Wanted: the most heavily loaded intermediate wheel in a 9.3 N m servo. It sits on a pinion against a shoulder; take that shoulder as zero height.

The pinion's 12 teeth (module 0.7, shift +0.4) run right through the wheel. From 0 to 1.6 their tips are ground to a 9.4 mm step, the wheel's seat; from there to 3.0 they stand 8.8 over the tips. The driving gear has 12 teeth, module 0.5, 20 degrees, shift +0.45, 15.6 away, from -0.8 to 2.9.

The output wheel turns below -0.6, and its 8.8 mm shaft rises 17.5 from our axis. Fixed parts begin at 3.15.

At stall the wheel passes 2.9 N m, a third of that in regular work, in both directions, greased. Mass matters. 1,500 a year.

Fifty teeth of module 0.5 give 15.5 between centres. A shift of -0.25 against the mate's +0.45 opens that to the 15.6 asked. The tips reach 12.875 from the axis, 0.225 short of the output shaft.

The teeth take 2.94 N m / 12.5 mm = 235 N on a 3 mm face. I estimate 1,760 MPa on the flanks at stall and 1,020 in regular work. Case-hardened 16MnCr5 bears about 2,400 and 1,500, so the wheel is hobbed and then hardened.

Hardening moves the bore, so I split its duties. A ground seat, 0.03 smaller than the 9.4 step, centres the wheel. The broached tooth form behind it only drives, with 0.1 of room over each of the pinion's tips.

A ring recess 1.4 deep, between 11.5 and 21 across, saves weight and leaves a 1.6 web. Its corners are rounded.

CAD program (CadQuery, mm):

```python
"""Third wheel. Case-hardened: at 9.3 N m its flanks see 1,760 MPa of the 2,400 that they bear, and at rated torque 1,020 of a lasting 1,500."""

import math
import cadquery as cq

SMALL_EDGE = 0.2


class Teeth:
    """Involute teeth; backlash is what comes off each tooth's thickness, topped the blank's diameter where the teeth are stubbed."""

    def __init__(self, count, module, shift, backlash=0.025, angle=20, topped=0):
        self.count = count
        self.module = module
        self.shift = shift
        self.backlash = backlash
        self.angle = angle
        self.topped = topped

    @property
    def pitch_d(self):
        return self.module * self.count

    @property
    def tip_d(self):
        return self.topped or self.module * (self.count + 2 + 2 * self.shift)

    @property
    def root_d(self):
        return self.module * (self.count - 2.5 + 2 * self.shift)

    def half_angle(self, radius):
        """Half the angle that a tooth spans at this radius."""
        pressure = math.radians(self.angle)
        there = math.acos(min(1, self.pitch_d / 2 * math.cos(pressure) / radius))
        thickness = self.module * (math.pi / 2 + 2 * self.shift * math.tan(pressure)) - self.backlash
        return math.degrees(thickness / self.pitch_d + (math.tan(pressure) - pressure) - (math.tan(there) - there))


THIRD_WHEEL = Teeth(50, 0.5, -0.25, 0.06)
THIRD_PINION = Teeth(12, 0.7, 0.4)
STUB_PRESS = 0.03  # on the pinion's ground step; the toothed stub beyond it has a little play, and carries the torque
THIRD_FACE = 3
THIRD_STUB_D = 8.8
THIRD_SEAT_D, THIRD_SEAT_L = 9.4, 1.6  # the hardened third wheel is pressed on a ground step of its pinion; the stub beyond it only drives
THIRD_SOCKET = Teeth(
    THIRD_PINION.count, THIRD_PINION.module, THIRD_PINION.shift, topped=THIRD_STUB_D + 0.2, backlash=0
)  # with room for what the quench moves
WEB_OUTER_D, WEB_INNER_D, WEB_DEPTH, WEB_FILLET = 21, 11.5, 1.4, 0.76  # ring recess in the third wheel


def polar(radius, degrees):
    return radius * math.cos(math.radians(degrees)), radius * math.sin(math.radians(degrees))


def flank(teeth, steps=4):
    """Radius and half angle of a tooth, from the end of its root round up to its tip."""
    foot = teeth.root_d / 2 + 0.2 * teeth.module
    radii = [foot + (teeth.tip_d / 2 - foot) * k / steps for k in range(steps + 1)]
    return [(r, teeth.half_angle(r)) for r in radii]


def gear_outline(teeth):
    """All teeth, with a gap on +X."""
    pitch, side = 360 / teeth.count, flank(teeth)
    outline = cq.Workplane("XY").moveTo(*polar(side[0][0], pitch / 2 - side[0][1]))
    for k in range(teeth.count):
        middle = (k + 0.5) * pitch
        rise = [polar(r, middle - half) for r, half in side]
        fall = [polar(r, middle + half) for r, half in reversed(side)]
        outline = (
            outline.spline(rise[1:], includeCurrent=True)
            .threePointArc(polar(teeth.tip_d / 2, middle), fall[0])
            .spline(fall[1:], includeCurrent=True)
            .threePointArc(polar(teeth.root_d / 2, middle + pitch / 2), polar(side[0][0], middle + pitch - side[0][1]))
        )
    return outline.close()


def stub_socket(teeth, length):
    """The broached hole in a wheel for a pinion's turned-down teeth: snug on their flanks, clear of their roots."""
    bore = cq.Workplane("XY").circle(socket_bore(teeth) / 2).extrude(length)
    return gear_outline(teeth).extrude(length).union(bore)


def socket_bore(teeth):
    return teeth.root_d + 0.7 * teeth.module


def circles_at(part, z, *diameters):
    """The round edges of those diameters at height z."""
    return part.edges("%CIRCLE").filter(
        lambda edge: abs(edge.Center().z - z) < 0.001 and any(abs(edge.radius() - d / 2) < 0.001 for d in diameters)
    )


def socket_mouth(teeth, z):
    """The countersink that leads a stub into its wheel, sunk into height z from below."""
    radius = socket_bore(teeth) / 2 + SMALL_EDGE
    return cq.Workplane(obj=cq.Solid.makeCone(radius, radius - 1, 1, pnt=cq.Vector(0, 0, z)))


seat = cq.Workplane("XY").circle((THIRD_SEAT_D - STUB_PRESS) / 2).extrude(THIRD_SEAT_L)
web = (
    cq.Workplane("XY")
    .workplane(offset=THIRD_FACE)
    .circle(WEB_OUTER_D / 2)
    .circle(WEB_INNER_D / 2)
    .extrude(-WEB_DEPTH)
)

wheel = gear_outline(THIRD_WHEEL).extrude(THIRD_FACE).cut(stub_socket(THIRD_SOCKET, THIRD_FACE)).cut(seat)
wheel = circles_at(wheel, 0, THIRD_SEAT_D - STUB_PRESS).chamfer(SMALL_EDGE)
wheel = wheel.cut(socket_mouth(THIRD_PINION, THIRD_SEAT_L)).cut(web)
wheel = circles_at(wheel, THIRD_FACE - WEB_DEPTH, WEB_OUTER_D, WEB_INNER_D).fillet(WEB_FILLET)

result = wheel
```
